On a robot's carriage, the moving end of a cable chain sits in a sheet-metal channel above a steel shelf. The channel's underside must stand 17.6 mm over the shelf's top face, so that the chain lies level with its run. Two M4 screws, 30 mm apart, pass through channel and shelf into lock nuts. What is wanted is the piece round each screw that holds this distance. The chain's end pulls sideways, 33 mm above the shelf, with about 36 N (3 kg of chain and cables at 12 m/s²), and each screw clamps with about 2.5 kN. Make 400 a year, for dry indoor use.

The piece works in compression under its screw, so a plain tube does the job. Its length is the given 17.6 mm. The bore is 4.5 mm, the normal clearance for M4, so the screw centres it well enough.

The outside is 12 mm. That leaves a ring of 97 mm², on which 2.5 kN makes 26 MPa, little for 6061-T6. The wide foot also steadies the channel. The chain pulls 33 mm above the shelf, and 36 N there makes 1.2 N m, or 40 N up and down at screws 30 mm apart. The clamping force is far greater, so the joint stays closed.

Aluminium bar turns quickly and needs no coating indoors. Each spacer is drilled, turned and parted off in one chucking, then tumbled to take off the burrs.

The part in build123d (millimetres):

```python
"""Shoe spacer."""

from build123d import *

REAR = (0, 1, 0)
UP = (0, 0, 1)
CUT = Mode.SUBTRACT


def frame(origin, z, x=None):
    return Plane(origin, x_dir=x, z_dir=z).location


CLEARANCE = {3: 3.4, 4: 4.5, 5: 5.5, 6: 6.6, 8: 9, 10: 11}  # ISO 273 medium
BRACKET_T = 1.9
SIZE_15 = dict(width=15, height=15, waist=11, pitch=60, screw=4, hole=4.5, head=7.5, sink=5.3, top=28, gap=4.3, block=(61.4, 34), steel=39.4,
    holes=(26, 26), deep=5)
MINI_15 = dict(width=15, height=10, waist=12.6, pitch=40, screw=3, hole=3.5, head=6, sink=4.5, top=16, gap=4, block=(58.8, 32), steel=43.4,
    holes=(25, 25), deep=4)
SLAB_T = 23.5
COLUMN_H = 399
TOP_PLATE_Z = SLAB_T + COLUMN_H
BEAM_Z = TOP_PLATE_Z + SLAB_T
BEAM_H = 120
SEAT_Z = BEAM_Z + BEAM_H
CARRIAGE_GAP = 19
RAM_X, CARRIAGE_Z, CARRIAGE_T = 185, SEAT_Z + CARRIAGE_GAP, 32
RAM_Y = -748
HEAD_T = 15
STAGE1_D = 28
STAGE1_Y = RAM_Y - HEAD_T - SIZE_15["top"] - STAGE1_D / 2
STAGE2_D = 22
STAGE2_Z = 472
STAGE2_Y = STAGE1_Y - STAGE1_D / 2 - MINI_15["top"] - STAGE2_D / 2
STAGE2_AT = Pos(RAM_X, STAGE2_Y, STAGE2_Z)
VENT_STANDOFF = 12
VENT_AT = STAGE2_AT * Pos(0, -STAGE2_D / 2 - VENT_STANDOFF, 442)
LINK_FOOT = 13.5
CHAIN_X = RAM_X + 84
CHAINS = {
    "Traverse": dict(at=Pos(790, 161, 470), links=24, end=(-405, 148), sag=22, bodies=("base", "carriage"), turned=True),
    "Crosswise": dict(at=frame((CHAIN_X, 255, CARRIAGE_Z + CARRIAGE_T + BRACKET_T + LINK_FOOT), UP, REAR), links=18, end=(-350, 172), sag=24,
        bodies=("carriage", "ram"), turned=True),
    "Vertical": dict(at=frame((CHAIN_X, VENT_AT.position.Y + LINK_FOOT, 1042), REAR, UP), links=23, end=(-274, 133), sag=21,
        bodies=("second stage", "ram"), turned=False),
}
for _chain in CHAINS.values():
    _chain["first"] = _chain["at"] * Rot(0, 0, 180)
    _chain["last"] = _chain["at"] * Pos(_chain["end"][0], 0, _chain["end"][1]) * Rot(0, 180, 0) * Rot(180 * _chain["turned"], 0, 0)
SHOE_AT = CHAINS["Traverse"]["last"] * Pos(0, 0, -LINK_FOOT)
SHOE_SPACER_D, SHOE_SPACER_L = 12, SHOE_AT.position.Z - BRACKET_T - CARRIAGE_Z
d = SHOE_SPACER_D
bore = CLEARANCE[4]
length = SHOE_SPACER_L

with BuildPart() as part:
    with BuildSketch():
        Circle(d / 2)
        Circle(bore / 2, mode=CUT)
    extrude(amount=length)

result = part.part
```
